- Catches the teeth of a ratchet plate in an indexing table. One pawl drives the plate, and an identical one holds it: 600 a year.
- Datum: the pivot. "Along" runs from it square to the tooth flank; "across" runs toward the plate's axis.
- Pivot pin: 7.97 mm, with 10.3 mm between its mounting face and a circlip.
- Plate: 9 mm thick, axis 39.5 mm along and 46.2 mm across; rim radius 50, root radius 44.4. The flank lies 30.04 mm along, and its outer edge is rounded 0.5 mm. The plate begins 1.5 mm from the driving pawl's mounting face, and level with the holding pawl's.
- Load: 760 N on the flank. Returning, the pawl must ride over the teeth.
- Spring: 5 mm coil, 4 N, pressing 9 mm from the pivot to turn the nose into the teeth. The mouth of its fixed seat lies at −17.2 along and 6.5 across, and faces 50° off the along line, away from the plate.
- Lightly greased.

The nose slides over hardened teeth at every index, so the pawl is O1 tool steel, milled, hardened, then ground in the bore, on the nose and on both faces.

The nose is flat and 30 mm from the pivot, square to the line between them. The push therefore runs almost through the pin, and neither lifts the pawl nor jams it. The flat meets about 3.0 × 8.8 mm of flank: 760 / 26.4 = 29 MPa.

The underside slopes 22° back from a 3 mm tip radius, so a returning tooth lifts the pawl instead of catching it. That tip rests on the plate's root circle, which sets the seated angle.

Thickness is 10 mm, which leaves 0.3 mm of float under the circlip. A tail beside the pivot carries a pocket 5.5 mm wide and 3 mm deep for the spring: 4 N × 9 mm gives 0.036 N m, enough to seat the nose.

The part in CadQuery (millimetres):

```python
"""Pawl. The pivot is the origin; seen from above, "along" points 230 degrees from +x, and "across" 320."""

import math
import cadquery as cq

LEAD = 0.5  # lead-in chamfer
NOSE_WAY = 230
PAWL_T = 10
PAWL_HUB_R = 8
NOSE_R = 30
TIP_R = 3
NOTCH_CORNER, RAMP, HEEL = 5, 22, 15  # mm off the line through pivot and nose, degrees to it, and mm along it from the pivot
NOSE_TOP, BACK, BACK_L = -7, 35, 10
TAIL_TOP, TAIL_FRONT = 14, -3
PIN_D = 8
SPRING_ARM = 9
POCKET_D = 5.5
PAWL_POCKET = 3


def polar(radius, angle):
    return radius * math.cos(math.radians(angle)), radius * math.sin(math.radians(angle))


def turned(point, angle, about=(0, 0)):
    c, s = polar(1, angle)
    return about[0] + point[0] * c - point[1] * s, about[1] + point[0] * s + point[1] * c


def ramp(along):
    """A point of the pawl's underside, which rides over the teeth, measured from the pivot toward the nose."""
    return along, NOTCH_CORNER - (NOSE_R - along) * math.tan(math.radians(RAMP))


def pawl_blank():
    """About the pivot. The nose lies flat on its flank, square to the line from the pivot, so that load neither lifts nor jams it."""
    heel = ramp(HEEL)
    throat = polar(PAWL_HUB_R, math.degrees(math.atan2(heel[1], heel[0]) + math.acos(PAWL_HUB_R / math.hypot(*heel))))
    throat, heel, tip, top, back = (turned(p, NOSE_WAY) for p in (throat, heel, ramp(NOSE_R), (NOSE_R, NOSE_TOP), turned((-BACK_L, 0), BACK, (NOSE_R, NOSE_TOP))))
    hub_middle = polar(PAWL_HUB_R, math.degrees(math.atan2(throat[1], throat[0])) / 2)
    blank = (
        cq.Workplane("XY")
        .moveTo(*top)
        .lineTo(*back)
        .lineTo(TAIL_FRONT, TAIL_TOP)
        .lineTo(PAWL_HUB_R, TAIL_TOP)
        .lineTo(PAWL_HUB_R, 0)
        .threePointArc(hub_middle, throat)
        .lineTo(*heel)
        .lineTo(*tip)
        .close()
        .extrude(PAWL_T)
    )
    for corner, radius in ((tip, TIP_R), (heel, 5.5), (top, 1), (back, 3), ((TAIL_FRONT, TAIL_TOP), 5), ((PAWL_HUB_R, TAIL_TOP), 1)):
        blank = blank.edges("|Z").edges(cq.selectors.NearestToPointSelector((*corner, PAWL_T / 2))).fillet(radius)
    return blank


pin_hole = (
    pawl_blank()
    .faces(">Z")
    .workplane(origin=(0, 0, 0))
    .cskHole(PIN_D, PIN_D + 2 * LEAD, 90)
)
pocket = (
    cq.Workplane("YZ", origin=(PAWL_HUB_R, SPRING_ARM, PAWL_T / 2))
    .circle(POCKET_D / 2)
    .extrude(-PAWL_POCKET)
)

result = pin_hole.cut(pocket)
```
